The thumb of a prosthetic hand swings about a shaft through the keel of its motor box. Measured from one end of the assembly, the keel fills 2.0 to 22.6 mm, with a 3 mm bore, and a bronze bush of 3.02 mm bore and 1.9 mm length supports the shaft at each end, flush at 0 and 24.6 mm. The shaft must turn with the keel, in which an M2 set screw stands square to the bore at 18.3 mm. In a fall the gear at mid-length pushes with up to 500 N, and the knock on the thumb that causes this, 53 N at 61 mm from mid-length, beyond the end at 0, adds 170 N at the bush there. Our workshop must be able to draw the shaft out again from the end at 0, which is all they can reach. Forty a year.

Since it has to slide in through one bush, the keel and the other bush, the shaft is one plain diameter with no head. It is 2.98 mm, turned from cold-drawn stainless 303 and ground, and 24.6 mm long, so it ends flush with both bushes.

The set screw bears in a groove 2.4 mm wide and 2.6 mm in diameter. That fixes the shaft lengthwise, and any burr the screw raises stays below the running surface, so the shaft still comes out through its bushes.

An M2 thread in the end at 0 takes a screw to pull on. The other end is chamfered to find its way in. Bending is worst at that threaded end, where the hole leaves a section of 2.1 mm3: 420 N at the bush, 1.05 mm from the keel, gives about 210 MPa. Cold-drawn 303 of this size yields at 400 MPa or more; annealed bar, which may yield at 190 MPa, must not be used.

The part in build123d (millimetres):

```python
"""Swing shaft. A set screw in the keel bears in its groove; the thread in its end draws it out."""

import math
from build123d import *

SLIP = 0.02
SHAFT_D = 3
END_PLAY = 0.1
BEARING_W = 1.9
BOSS_T = 0.3
KEEL_X = 29
KEEL_HALF = 10
KEEL_SCREW_X = 35
SWING_GROOVE_D = 2.6
SWING_GROOVE_W = 2.4
SWING_HALF = KEEL_HALF + BOSS_T + END_PLAY + BEARING_W
TAP_DRILL = {1.6: 1.25, 2: 1.6, 2.5: 2.05, 3: 2.5, 4: 3.3}
Z = Vector(0, 0, 1)
ADD = Mode.ADD
CUT = Mode.SUBTRACT


def closed(corners):
    """A face through corners that are a point, or an arc as three points."""
    edges = []
    for here, after in zip(corners, corners[1:] + corners[:1]):
        if len(here) == 3:
            edges.append(Edge.make_three_point_arc(*here))
        if (Vector(here[-1]) - Vector(after[0])).length > 1e-6:
            edges.append(Edge.make_line(here[-1], after[0]))
    return Face(Wire(edges))


def outline(*points):
    """A polygon; a third number rounds that corner."""
    corners = []
    for k, p in enumerate(points):
        at = Vector(p[:2])
        if len(p) == 2 or not p[2]:
            corners.append([at])
            continue
        u, v = ((Vector(q[:2]) - at).normalized() for q in (points[k - 1], points[(k + 1) % len(points)]))
        half = math.acos(u.dot(v)) / 2
        corners.append([at + u * (p[2] / math.tan(half)), at + (u + v).normalized() * (p[2] / math.sin(half) - p[2]), at + v * (p[2] / math.tan(half))])
    return closed(corners)


def facing(at, z):
    """The place of a round piece that stands at a point with its axis along z."""
    return Plane(at, z_dir=z).location


def boss(at, along, d, length, mode=ADD):
    with Locations(facing(at, along)):
        Cylinder(d / 2, length, align=(Align.CENTER, Align.CENTER, Align.MIN), mode=mode)


def bore(at, along, d, depth):
    boss(at, along, d, depth, CUT)


def cone(at, along, d0, d1, depth):
    with Locations(facing(at, along)):
        Cone(d0 / 2, d1 / 2, depth, align=(Align.CENTER, Align.CENTER, Align.MIN), mode=CUT)


def drill_depth(d, thread):
    """How deep the tap drill's full diameter goes under a blind thread."""
    return thread + 1.6 * (d - TAP_DRILL[d])


def tapped(at, along, d, thread):
    bore(at, along, d, thread)
    bore(at, along, TAP_DRILL[d], drill_depth(d, thread))
    cone(Vector(at) + along * drill_depth(d, thread), along, TAP_DRILL[d], 0, TAP_DRILL[d] / 2 / math.tan(math.radians(70)))


def turned(*profile):
    """A body of revolution about z through (diameter, z)."""
    revolve(Plane.XZ * outline(*[(d / 2, z) for d, z in profile]), Axis.Z)


SHAFT_THREAD = 4.7

groove, length = KEEL_SCREW_X - KEEL_X + SWING_HALF, 2 * SWING_HALF
z0, z1, d = groove - SWING_GROOVE_W / 2, groove + SWING_GROOVE_W / 2, SHAFT_D - SLIP
with BuildPart() as p:
    turned((0, 0), (d, 0), (d, z0), (SWING_GROOVE_D, z0), (SWING_GROOVE_D, z1), (d, z1), (d, length - 0.3), (d - 0.6, length), (0, length))
    tapped((0, 0, 0), Z, 2, SHAFT_THREAD)

result = p.part
```
